- Brace at the bottom of a mast that holds a torch-cleaning station. Four to a mast, one on each side, 160 a year.
- The mast is a 63.5 mm square steel tube with a 3.2 mm wall, 621 mm long, standing on a steel foot plate.
- The foot reaches 91 mm beyond the tube's face on two sides and 168 mm on the other two. A tray starts 330 mm above the foot.
- On top sits a head with units of 5.2 and 3.9 kg on opposite sides, up to 1,005 mm above the floor.
- A robot brings its torch to the same point each time, so the mast mustn't sway.
- Indoors, among spatter; feet and brooms knock against it.

What matters is sway, not strength: the heavier unit alone tips the mast by only 5.2 × 9.81 × 0.17 = 9 N·m. A rib 210 mm high shortens the free tube from 621 to 411 mm, and 72 mm along the foot spreads the load while staying inside the plate.

The outline is a triangle with both tips cut off at 14 mm. A sharp tip would burn away under the weld, while a blunt one lets the bead run round the end.

The inner corner is left square, so the tube's own weld to the foot has to stop on each side of the rib.

It is laser-cut from 9.53 mm S235, which welds readily to tube and foot. Tumbling breaks the edges that people brush against, and the coating goes on after welding.

The model, in FreeCAD:

```python
"""Cleaner rib."""

import FreeCAD as App
import Part
from FreeCAD import Vector

CLEANER_T = 9.53
CLEANER_RIB = (72, 210, 14)


def plate(outline, thickness):
    return Part.Face(outline).extrude(Vector(0, 0, thickness))


def rib_outline(length, height, tip):
    points = [(0, 0), (length, 0), (length, tip), (tip, height), (0, height)]
    return Part.makePolygon([Vector(x, y, 0) for x, y in [*points, points[0]]])


result = plate(rib_outline(*CLEANER_RIB), CLEANER_T)
Part.show(result)
```
